Twenty right hands a year need a plate that closes the palm over its tendon spools and carries the thumb; the datum is the wrist's pitch axis at mid-hand, x to the little finger, y out of the back, z away from the fingertips. It lies on the palm, which ends at z −84, at y −19, between the hand cover's walls at x ±35.2 and over screw heads that reach y −18.4, is held by 2.2 mm screws at x ±30.5, z −4.5 and x ±26.25, z −80.5, and must leave the middle 40 mm open above z −15 for tubes from the wrist. The thumb's 6 mm thick knuckle swings 100° on a 2 mm pin parallel to z at x −27, y −28.5, centred on z −24, and five 1.6 mm tendon sheaths end beside it along x, each pushing with up to 32 N: at z −24 two, at y −28.5 (which must be adjustable) and −23.8, and at y −28.5 three, at z −32, −34.5 and −37.

The cover itself can be thin, so it is a 2 mm plate, notched at the wrist. The thumb's loads go into blocks that stand on it. All of them rise from one face, so it prints in PLA with the inner face on the bed and no supports. The pin and sheath holes are drilled afterwards, in line. The sheaths' seats take a long 1.6 mm drill, 76 mm overall, from the little finger's side: the one at y −23.8 lies only 2.8 mm over the plate, and its shoulder 46 mm in from the plate's edge.

A fork with a 6.5 mm gap takes the knuckle with 0.25 mm each side. Each fixed sheath stands 3.5 mm deep in a seat, on a shoulder round a 1 mm hole for the line. That shoulder has 1.2 mm² of area, so 32 N gives 26 MPa, under half of PLA's 60 MPa.

The adjustable sheath pushes on a hollow M3 screw in a melted-in insert. Turning the screw out tightens the loop that swings the thumb.

The model, in FreeCAD:

```python
"""Right palm plate."""

import math
import FreeCAD as App
import Part
from FreeCAD import Vector

X, Y, Z = Vector(1, 0, 0), Vector(0, 1, 0), Vector(0, 0, 1)
BOTH = (1, -1)
INSERTS = {3: 5, 4: 6, 6: 10}
CLEARANCE = {2: 2.4, 2.2: 2.6, 2.9: 3.3, 3: 3.4, 4: 4.5, 5: 5.5, 6: 6.6}

FINGER_PITCH, PALM_BACK, PALM_FACE, PALM_PLATE_T = 17.5, 7, -19, 2
GUIDE_POST = (-84, -77)
PALM_SCREW_D = 2.2
PALM_SCREWS = [(s * x, PALM_FACE - PALM_PLATE_T, z) for s in BOTH for x, z in ((30.5, -4.5), (1.5 * FINGER_PITCH, -80.5))]
THUMB_AT = Vector(-27, -28.5, -24)  # the thumb points away from the little finger, its pad to the fingertips
PIN_D = 2
LINE_HOLE, TUBE_D, LINE_WAY, TUBE_SEAT = 1.5, 1.6, 1, 3.5  # through the first a line runs on behind the hollow screw; a sheath stands in a seat, on the shoulder round the line's way
SWING_R = 4.7
SWING_GUIDE, SWING_EYES, FLEXOR_GUIDE, FLEXOR_EYES = (9, 19), (0, SWING_R), (1.5, 7), (-8, -10.5, -13)
ADJUSTER_D, ADJUSTER_LENGTH, ADJUSTER_GRIP = 3, 10, 5
ADJUSTER_AT = THUMB_AT + Vector(SWING_GUIDE[1] + 5, SWING_EYES[0], 0)


def block(x, y, z):
    return Part.makeBox(x[1] - x[0], y[1] - y[0], z[1] - z[0], Vector(x[0], y[0], z[0]))


def prism(axis, span, outline):
    """An outline extruded along an axis; a third number rounds a corner."""
    low, high = span
    points = [Vector(p[0], low, p[1]) if axis == "y" else Vector(p[0], p[1], low) for p in outline]
    arcs, ends = [], []
    for i, p in enumerate(points):
        if len(outline[i]) < 3:
            arcs.append(None)
            ends.append((p, p))
            continue
        radius = outline[i][2]
        a = (points[i - 1] - p).normalize()
        b = (points[(i + 1) % len(points)] - p).normalize()
        half = a.getAngle(b) / 2
        reach = radius / math.tan(half)
        start, end = p + a * reach, p + b * reach
        middle = p + (a + b).normalize() * (radius / math.sin(half) - radius)
        arcs.append(Part.Arc(start, middle, end).toShape())
        ends.append((start, end))
    edges = []
    for i, arc in enumerate(arcs):
        if arc:
            edges.append(arc)
        edges.append(Part.LineSegment(ends[i][1], ends[(i + 1) % len(ends)][0]).toShape())
    return Part.Face(Part.Wire(edges)).extrude((Y if axis == "y" else Z) * (high - low))


def sheath_stop(at, land, seat):
    """A seat for a sheath's end from at along x, and the line's way back through its shoulder."""
    profile = [(0, -land), (LINE_WAY / 2, -land), (LINE_WAY / 2, -0.2), (TUBE_D / 2, 0), (TUBE_D / 2, seat), (0, seat)]
    points = [at + Vector(place, r, 0) for r, place in profile]
    return Part.Face(Part.makePolygon(points + points[:1])).revolve(at, X, 360)


def thumb_stops():
    """The shoulders on which the thumb's sheaths stand in the palm plate, and the land behind each."""
    eyes = [(SWING_EYES[1], 0, SWING_GUIDE), *((0, v, FLEXOR_GUIDE) for v in FLEXOR_EYES)]
    return [(THUMB_AT + Vector(far - TUBE_SEAT, u, v), far - near - TUBE_SEAT) for u, v, (near, far) in eyes]


def make_right_palm_plate():
    """Covers the palm's spools and carries the thumb."""
    x, y, z = THUMB_AT
    plate = prism("y", (PALM_FACE - PALM_PLATE_T, PALM_FACE), [(-34.6, 0, 2), (-25, 0, 2), (-20, -15, 4), (20, -15, 4), (25, 0, 2), (34.6, 0, 2), (34.6, GUIDE_POST[0], 2), (-34.6, GUIDE_POST[0], 2)])

    solids = []
    for span in ((z + 3.25, z + PALM_BACK), (z - 6.5, z - 3.25)):
        arm = prism("z", span, [(x - 4, PALM_FACE - 1), (x + 10, PALM_FACE - 1), (x + 3.5, y - 4, 3.5), (x - 4, y - 4, 3.9)])
        pin = Part.makeCylinder(PIN_D / 2, span[1] - span[0] + 2, Vector(x, y, span[0] - 1), Z)
        solids.append(arm.cut(pin))
    for guide, span, rim in ((SWING_GUIDE, (-6.5, PALM_BACK), 4.2), (FLEXOR_GUIDE, (-15.5, -6.5), 2.4)):
        solids.append(block([x + w for w in guide], (y - rim, PALM_FACE - 1), [z + v for v in span]))
    body = plate.multiFuse(solids).removeSplitter()

    tools = [sheath_stop(at, land, TUBE_SEAT) for at, land in thumb_stops()]
    for at in PALM_SCREWS:
        tools.append(Part.makeCylinder(CLEARANCE[PALM_SCREW_D] / 2, PALM_PLATE_T + 2, Vector(*at) - Y, Y))
    for tool in tools:
        body = body.cut(tool)

    # the adjuster's insert, and the line's way on behind it
    deep = max(ADJUSTER_LENGTH, ADJUSTER_GRIP + INSERTS[ADJUSTER_D]) + 1.5
    body = body.cut(Part.makeCylinder((ADJUSTER_D + 1) / 2, deep - ADJUSTER_GRIP, ADJUSTER_AT - X * ADJUSTER_GRIP, -X))
    body = body.cut(Part.makeCylinder(LINE_HOLE / 2, ADJUSTER_AT.x - (x + SWING_GUIDE[0]), ADJUSTER_AT, -X))
    return body.removeSplitter()


result = make_right_palm_plate()
Part.show(result)
```
